- One of two cranks that open and close a robot's two-finger gripper. Two per hand, 160 a year.
- Origin: its pivot, a fixed 4 mm steel pin 24 mm from the gripper's centre line.
- The finger hangs on a second 4 mm pin, 56 mm from the pivot. This arm swings from 1.7 degrees inward to 45 outward of straight down.
- A servo moves a yoke up and down the centre line. The yoke has a cross slot 7.1 mm high, which drives the crank 14 mm from its pivot, on the inner side. That lever lies square to the yoke's travel at mid-swing.
- Palm and finger each leave a slot 10.6 mm wide for it.
- A follower link, 9 mm wide, runs parallel in the same slot. Its pivot is 15 mm nearer the centre line and 19 lower.
- The yoke pushes each crank with 300 N, at most 400.

A servo push of 400 N on a 14 mm lever, in a slot little over 10 mm wide, asks for a strong, flat part. I mill it from 7075 plate, 10 mm thick, which leaves 0.3 mm each side in palm and finger.

The tail ends in a 7 mm round knob, which rolls and slides in the yoke's slot with 0.1 mm of play. It is set 21.65 degrees above the cross line when the arm hangs straight, so it is square at mid-swing and the lever shortens by only 8% at either end.

The tail is weakest where it leaves the hub. It is about 5 mm wide there, and 400 N × 8.5 mm on 43 mm³ gives 80 MPa, far below yield.

The finger's arm is 11 mm wide, narrowing to 10, and bends outward on its way to the second pin. Both holes are 4.03 mm, to turn on the pins.

The model, in FreeCAD:

```python
"""Gripper crank. About its pivot, hanging straight; the knob on its tail runs in the yoke."""

import math
import FreeCAD as App
import Part
from FreeCAD import Vector

FINGER_LINK = 56
KNUCKLE = (18, -28)
LINK_T = 10
GRIP_PIN = 4
GRIP_OPEN, GRIP_SHUT = 45, -1.7  # degrees from hanging straight
CRANK_TAIL, TAIL_KNOB = 14, 7


def polar(radius, degrees):
    return radius * math.cos(math.radians(degrees)), radius * math.sin(math.radians(degrees))


def teardrop(a, radius_a, b, radius_b):
    """Two circles and what lies between their tangents."""
    a, b = Vector(*a, -LINK_T / 2), Vector(*b, -LINK_T / 2)
    way = math.degrees(math.atan2((b - a).y, (b - a).x))
    spread = math.degrees(math.acos((radius_a - radius_b) / (b - a).Length))

    def on_a(turn):
        return a + Vector(*polar(radius_a, way + turn), 0)

    def on_b(turn):
        return b + Vector(*polar(radius_b, way + turn), 0)

    outline = Part.Wire([
        Part.Arc(on_a(spread), on_a(180), on_a(-spread)).toShape(),
        Part.LineSegment(on_a(-spread), on_b(-spread)).toShape(),
        Part.Arc(on_b(-spread), on_b(0), on_b(spread)).toShape(),
        Part.LineSegment(on_b(spread), on_a(spread)).toShape(),
    ])
    return Part.Face(outline).extrude(Vector(0, 0, LINK_T))


def cylinder(place, d):
    return Part.makeCylinder(d / 2, LINK_T, Vector(*place, -LINK_T / 2))


GRIP_MID = (GRIP_OPEN + GRIP_SHUT) / 2

knob, end = polar(CRANK_TAIL, 180 - GRIP_MID), (0, -FINGER_LINK)
part = teardrop((0, 0), 5.5, KNUCKLE, 5.5)
part = part.fuse(teardrop(KNUCKLE, 5.5, end, 5)).removeSplitter()
part = part.fuse(teardrop((0, 0), 3, knob, 1.8)).removeSplitter()
part = part.fuse(cylinder(knob, TAIL_KNOB)).removeSplitter()
for place in [(0, 0), end]:
    part = part.cut(cylinder(place, GRIP_PIN + 0.03))

result = part
Part.show(result)
```
